The cargo pod's skin comes in two halves; this is the right one. x is aft from the spinner's tip, z from the ground.

It runs from x 461 to 2,484, from the centreline to a level rim just under the fuselage at z 608. Frames and fuselage set its outside:

| x | Half width | Belly z |
|---|---|---|
| 461 | 154 | 375 |
| 790 | 168 | 370 |
| 990 | 168 | 446 |
| 1,300 | 168 | 373 |
| 2,000 | 114 | 437 |
| 2,484 | 44 | 534 |

A round tunnel for the nose wheel, 44 mm inside, meets the belly at x 467 on the centreline. A strip backs the keel joint. Along the cargo bay, from x 467 to 1,402, a plywood rail 28 mm wide and 6 thick is glued to the inside of the side, with its top at z 574. Slots 5 mm wide pass the cargo straps through it, one of them at x 990. It lies on plywood ribs at x 610, 770, 930, 1,080 and 1,240, which are glued to the skin too.

The pod hangs at x 487 and 1,382. With 50 kg between them at 3.8 g, this half takes 104 N·m of bending. It is dropped with the load. 30 a year, −10 to 40 °C.

A skin two metres long, curved and likely to hit the ground wants a tough sheet. Polycarbonate is vacuum-formed with a 1.5 mm wall, trimmed and painted.

The side works as the web of a beam between the two hangers. It is shallowest over the arch, 152 mm, as the belly rises 9 mm from keel to side. There 1.5 × 152² / 6 = 5,800 mm³ gives 18 MPa for 104 N·m, and polycarbonate yields near 60. But a bare side with a free rim would buckle first, at 0.85 × π² × 2,300 / (12 × 0.86) × (1.5 / 152)² = 0.2 MPa, so rail and ribs must be glued in before the pod is loaded. The rail then takes the compression: 104 N·m over the 120 mm down to the belly is 870 N, or 6 MPa where a strap's slot leaves 23 mm of its width. With plywood at 6,000 MPa and 23 × 6³ / 12 = 414 mm⁴, as if the slot ran all along, it buckles between ribs 160 mm apart at π² × 6,000 × 414 / 160² = 960 N, even without the skin's hold.

The half is open along keel and rim, so it comes off its mould. The lower corner's radius varies from about 79 mm at the front to 32 over the arch and 28 at the tail.

The rim is plain and lies at z 607, which leaves 1 mm to the fuselage. The keel edge stops 0.075 mm short of the centreline for the joint. A 44 mm hole saw cuts the notch for the wheel tunnel through both halves.

The model, in CadQuery:

```python
"""Right pod shell."""

import math
import cadquery as cq

RIGHT = 1
PLY, THICK_PLY = 6, 9
SEAM = 0.15
NOSE_X, TAIL_X, SPLIT_Z = 352, 2490, 608
HULL_WALL, CROWN = 1.5, 3
SPINE_X, SPINE_Z, SPINE_END_Z = 1900, 764, 654  # the spine runs straight from here to the tail
HULL_WIDTH = [(NOSE_X, 150), (459, 154), (620, 163), (780, 168), (1500, 168), (1750, 149), (2000, 114), (2250, 77), (TAIL_X, 43)]
HULL_TOP = [(NOSE_X, 733), (459, 757), (620, 783), (780, 800), (1000, 815), (1250, 820), (1500, 807), (1700, 790), (1860, 771), (SPINE_X, SPINE_Z),
            (2195, 709), (TAIL_X, SPINE_END_Z)]
HULL_SHOULDER = [(NOSE_X, 30), (620, 44), (900, 50), (1500, 54), (1900, 50), (2250, 32), (TAIL_X, 16)]
HULL_BOTTOM = [(NOSE_X, 377), (620, 372), (790, 370), (808, 370), (828, 380), (850, 406), (878, 431), (925, 444), (990, 446), (1075, 438),
               (1156, 417), (1240, 386), (1300, 373), (1500, 383), (1750, 402), (2000, 437), (2250, 483), (TAIL_X, 535)]
HULL_BILGE = [(NOSE_X, 82), (620, 74), (790, 62), (900, 32), (1130, 32), (1300, 62), (1750, 62), (2000, 54), (2250, 42), (TAIL_X, 28)]
BULKHEAD_X = 450
CHIN_END = BULKHEAD_X + THICK_PLY
POD_X = CHIN_END + 2
POD_END = 2484
POD_RIM = SPLIT_Z - 1
TUNNEL_X = POD_X + PLY
TUNNEL_D = 44


def sin(degrees):
    return math.sin(math.radians(degrees))


def cos(degrees):
    return math.cos(math.radians(degrees))


def tan(degrees):
    return math.tan(math.radians(degrees))


def steps(start, end, count):
    return [start + (end - start) * k / count for k in range(count + 1)]


def fair(rows, x, column=1):
    """The value at x on a smooth curve that passes through the rows and never overshoots them."""
    xs, vs = [r[0] for r in rows], [r[column] for r in rows]
    rates = [(d - c) / (b - a) for a, b, c, d in zip(xs, xs[1:], vs, vs[1:])]
    inner = [2 * p * q / (p + q) if p * q > 0 else 0 for p, q in zip(rates, rates[1:])]
    slopes = [(3 * rates[0] - inner[0]) / 2, *inner, (3 * rates[-1] - inner[-1]) / 2]
    if not xs[0] < x < xs[-1]:
        k = 0 if x <= xs[0] else -1
        return vs[k] + slopes[k] * (x - xs[k])
    k = sum(a <= x for a in xs) - 1
    h = xs[k + 1] - xs[k]
    t = (x - xs[k]) / h
    return (1 + 2 * t) * (1 - t) ** 2 * vs[k] + t * (1 - t) ** 2 * h * slopes[k] + t * t * (3 - 2 * t) * vs[k + 1] + t * t * (t - 1) * h * slopes[k + 1]


def rise(rows, x):
    return fair(rows, x + 0.5) - fair(rows, x - 0.5)


def hull_corner(x, up, inset=0):
    """Half a section's top (up = 1) or bottom (-1): the seam, the corner's start, middle and end, as (y, z)."""
    line, corner = (HULL_TOP, HULL_SHOULDER) if up > 0 else (HULL_BOTTOM, HULL_BILGE)
    half = fair(HULL_WIDTH, x) - inset * math.hypot(1, rise(HULL_WIDTH, x))
    seam = fair(line, x) - up * inset * math.hypot(1, rise(line, x))
    radius = fair(corner, x) - inset
    y, z = half - radius, seam - up * ((half - radius) * tan(CROWN) + radius / cos(CROWN))
    return [(0, seam), *((y + radius * sin(a), z + up * radius * cos(a)) for a in (CROWN, 45, 90))]


def hull_points(x, up, rim, side, inset, short=SEAM / 2):
    corner = hull_corner(x, up, inset)
    return [(side * y, z) for y, z in ((short, corner[0][1]), *corner[1:], (corner[3][0], rim))]


def hull_shell(stations, up, rim, side):
    sections = []
    for x in stations:
        outer, inner = hull_points(x, up, rim, side, 0), hull_points(x, up, rim, side, HULL_WALL)
        section = (
            cq.Workplane("YZ", origin=(x, 0, 0))
            .moveTo(*outer[0])
            .lineTo(*outer[1])
            .threePointArc(outer[2], outer[3])
            .lineTo(*outer[4])
            .lineTo(*inner[4])
            .lineTo(*inner[3])
            .threePointArc(inner[2], inner[1])
            .lineTo(*inner[0])
            .close()
        )
        sections.append(section.val())
    return cq.Workplane(obj=cq.Solid.makeLoft(sections))


POD_STATIONS = [POD_X, 475, 500, 530, 570, 620, 665, 705, 740, 765, 783, 796, *range(806, 880, 8), 890, 905, 925, 950, *range(975, 1351, 25), 1380,
                1415, 1455, *steps(1500, POD_END, 18)]

side = RIGHT

tunnel = (
    cq.Workplane("XY", origin=(TUNNEL_X, 0, fair(HULL_BOTTOM, TUNNEL_X) - TUNNEL_D))
    .circle(TUNNEL_D / 2)
    .extrude(2 * TUNNEL_D)
)

result = hull_shell(POD_STATIONS, -1, POD_RIM, side).cut(tunnel)
```
